- Carries all plugs and hose couplings of one robot module. Datum: the frame's underside, and the panel's vertical middle line.
- Frame: a 40 mm slot-profile rail along the bottom, its slot 20 mm up, with M8 slot nuts.
- Power socket, centre 180 mm up: body 112 × 78 mm in a 120 × 82 mm cutout, M6 screws at 148 × 70 mm.
- Signal socket, centre 275 mm up: body 74 × 31 mm in an 82 × 35 mm cutout, M4 screws at 103 × 32 mm.
- Terminal box behind, 260 mm wide, from 120 to 320 mm up; M6 threads at ±122 mm, 128 and 312 mm up.
- Four M16 water and two M12 oil couplings. A leak must not reach the box.
- Two earth wires with M6 lugs need conducting metal.
- Plugging pushes with 200 N at the signal socket.
- Indoors. Two a year.

This panel is flat and full of cut-outs, so I laser cut it from 6.35 mm S235, 300 × 330 mm, with no bends. The thickness lets me tap the socket and earth threads in the plate itself. The sockets then go on from the front without loose nuts in the box. Zinc plating keeps the steel from rusting and conducts to the earth lugs.

All six couplings sit in one row 70 mm up, below the box, so drips fall clear of it. Water takes 16.5 mm holes and oil 12.5 mm, so a water coupling does not fit an oil place.

Three screws into the rail's slot hold the panel by its lower edge. It bends most at the coupling row, where 209 mm of width is left: 200 × 205 / 1,404 = 29 MPa, far below yield. Edges are broken 0.3 mm before plating.

The model, in CadQuery:

```python
"""Connector panel, lying on its back: y runs up from the frame's underside, and z = 0 is the side toward the terminal box."""

import cadquery as cq

BOTH = (-1, 1)
CLEAR = {3: 3.4, 4: 4.5, 5: 5.5, 6: 6.6, 8: 9, 10: 11, 12: 13.5}
EDGE_BREAK = 0.3  # filed or ground by hand on cut pieces that are too large to tumble
SMALL = 40
PANEL_W = 300
PANEL_H = 330
PANEL_T = 6.35
PANEL_SCREWS = (-120, 0, 120)
PANEL_LUG = (102, 190)
POWER_SOCKET, SIGNAL_SOCKET = (180, (120, 82), (148, 70), 6), (275, (82, 35), (103, 32), 4)  # bulkhead housings, sizes 48 B and 16 B
COUPLING_H = 70
WATER_PLACES = (45, 85)
OIL_PLACE = 125
BOX_W = 260
BOX_LOW = 120
BOX_HIGH = 320
BOX_BOSS = 16


def corners(w, h):
    return [(a * w / 2, b * h / 2) for a in BOTH for b in BOTH]


def drill(body, points, d):
    """Cuts holes of one diameter through the panel."""
    return body.cut(cq.Workplane("XY").pushPoints(points).circle(d / 2).extrude(PANEL_T))


def socket_screws(height, holes):
    return [(x, y + height) for x, y in corners(*holes)]


WATER_PORTS, OIL_PORTS = [(s * x, COUPLING_H) for s in BOTH for x in WATER_PLACES], [(s * OIL_PLACE, COUPLING_H) for s in BOTH]
BOX_SCREWS = [(x, y + (BOX_LOW + BOX_HIGH) / 2) for x, y in corners(BOX_W - BOX_BOSS, BOX_HIGH - BOX_LOW - BOX_BOSS)]

panel = (
    cq.Workplane("XY")
    .box(PANEL_W, PANEL_H, PANEL_T, centered=(True, False, False))
    .edges("|Z")
    .fillet(8)
)
for height, cut, holes, screw in (POWER_SOCKET, SIGNAL_SOCKET):
    opening = (
        cq.Workplane("XY", origin=(0, height, 0))
        .rect(*cut)
        .extrude(PANEL_T)
        .edges("|Z")
        .fillet(3)
    )
    panel = panel.cut(opening)
for ports, size in ((WATER_PORTS, 16), (OIL_PORTS, 12)):
    panel = drill(panel, ports, size + 0.5)
panel = panel.faces("|Z").edges().chamfer(EDGE_BREAK)

for height, cut, holes, screw in (POWER_SOCKET, SIGNAL_SOCKET):
    panel = drill(panel, socket_screws(height, holes), screw)
panel = drill(panel, [(s * PANEL_LUG[0], PANEL_LUG[1]) for s in BOTH], 6)
panel = drill(panel, [(x, SMALL / 2) for x in PANEL_SCREWS], CLEAR[8])
panel = drill(panel, BOX_SCREWS, CLEAR[6])

result = panel
```
